This is the axle on which a robot's suspension rocker swings through 21 degrees in all, at every ramp and sill.

- It sits in a fork with two reamed 12 mm eyes. The fork measures 82 mm over its outer faces and 42.3 mm between its inner faces.
- Between them is the rocker, 40 mm wide, with a plastic bush of 12 mm nominal bore pressed in from each side, 14 mm deep.
- Load: 1,500 N across the pin. About half of it comes from the drive wheel, which runs 74 mm outside the rocker's middle and so tilts the rocker too: the outer bush bears more than the inner one.
- It must not wander out sideways, and must come out with hand tools.
- 120 mm are free beyond the face toward the robot's middle; beyond the other the way is open.
- Indoors, in air that at times carries a mist of disinfectant; it gets no lubrication.
- 800 a year.

Plastic bushes without grease want a smooth, rust-free shaft, so the pin is stainless 303, ground to 11.97 mm. That leaves 0.03 mm of play in a nominal 12 mm bore.

It is 82 mm long, flush with the fork. Each end has an M6 thread for a screw and a large washer, which covers the eye and stops the pin going either way. A pin with a head would need thicker bar and more turning; this one is faced and tapped at both ends, then ground in one pass.

The straight load puts 750 N on each arm of the fork. The wheel's half also tilts the rocker with 750 N x 74 mm = 55.5 N m, which the arms, 62 mm apart at their middles, take as a pair of forces of 890 N. So the outer arm bears 1,640 N, about 18 mm from the middle of its bush. That is at most 29.7 N m, or about 176 N/mm² in the solid section. Annealed 303 may yield at as little as 190 N/mm², so the bar must be ordered cold-drawn, which is well stronger. The threaded holes end 19.9 mm deep, level with the arms' inner faces, so they do not weaken the loaded middle.

The model, in FreeCAD:

```python
"""Pivot pin."""

import FreeCAD as App
import Part
from FreeCAD import Vector

PIVOT_D = 12
PIVOT_PLAY = 0.03
PIVOT_BLOCK = (82, 66, 32)
END_THREAD = 15

LEAD_IN = 0.5


def tapped_ends(length):
    """M6 in both ends of a bar."""
    thread = Part.makeCylinder(3, END_THREAD)
    drill = Part.makeCylinder(2.5, 4, Vector(0, 0, END_THREAD))
    tip = Part.makeCone(2.5, 0, 0.9, Vector(0, 0, END_THREAD + 4))
    end = thread.multiFuse([drill, tip]).removeSplitter()
    return [end, end.mirror(Vector(0, 0, length / 2), Vector(0, 0, 1))]


d = PIVOT_D - PIVOT_PLAY
length = PIVOT_BLOCK[0]

bar = Part.makeCylinder(d / 2, length)
bar = bar.makeChamfer(LEAD_IN, [e for e in bar.Edges if isinstance(e.Curve, Part.Circle)])
for end in tapped_ends(length):
    bar = bar.cut(end)

result = bar
Part.show(result)
```
